A motor's terminal box stands in plant rooms where condensate drips from pipes. This part keeps water out between the box's rim and its sheet-steel lid. Positions count from the rim's centre.

- Rim: flat, 69 x 99 mm outside with 6 mm corners, and 2.5 mm wide. Round each screw hole it widens to a boss.
- Screws: four M4, on a 56 x 87 mm rectangle, pull the lid down. Nothing else should stop it.
- Lid: 70.4 x 100.4 mm inside. A 2.5 mm inner radius joins its flat face to its skirt, and touches the rim's outer edge if the gap between face and rim falls below 0.77 mm.
- Access: a screwdriver must reach terminal screws whose heads extend 27.4 mm to each side, across the short way.
- Surroundings: 40 °C plus the motor's warmth. The lid comes off for wiring and service.
- Quantity: 3,000 a year.

Only this gasket holds the lid off the rim, so its thickness matters. I use 1 mm sheet, squeezed by 18% to 0.82 mm. Sheet of 0.8 mm, squeezed as much, would end at 0.66 mm, and the lid would touch the box first.

Chloroprene rubber withstands damp and warmth and springs back when the lid is removed. A flat ring needs only a steel-rule die.

The outline is 67.6 x 97.6 mm, 0.7 mm inside the box's edge all round. Right at that edge the lid's radius would leave just 0.05 mm for rubber.

The window is 57 x 87 mm, which clears the terminal screws' heads by 1.1 mm a side. Its corners have a radius of 14 mm: square ones would run into the screw holes, and these leave at least 3 mm of rubber round each hole. The sides, 5.3 mm wide, overhang the rim inward, so the ring is less limp to lay.

The part in build123d (millimetres):

```python
"""Lid gasket."""

from build123d import *

CLEAR_M4 = 4.5
BOX_WIDE = 69
BOX_HIGH = 99
BOX_CORNER = 6
LID_GASKET = 1
LID_SCREWS = (56, 87)

with BuildPart() as gasket:
    with BuildSketch():
        RectangleRounded(BOX_WIDE - 1.4, BOX_HIGH - 1.4, BOX_CORNER - 0.7)
        RectangleRounded(BOX_WIDE - 12, BOX_HIGH - 12, 14, mode=Mode.SUBTRACT)
        with GridLocations(*LID_SCREWS, 2, 2):
            Circle(CLEAR_M4 / 2, mode=Mode.SUBTRACT)
    extrude(amount=LID_GASKET)

result = gasket.part
```
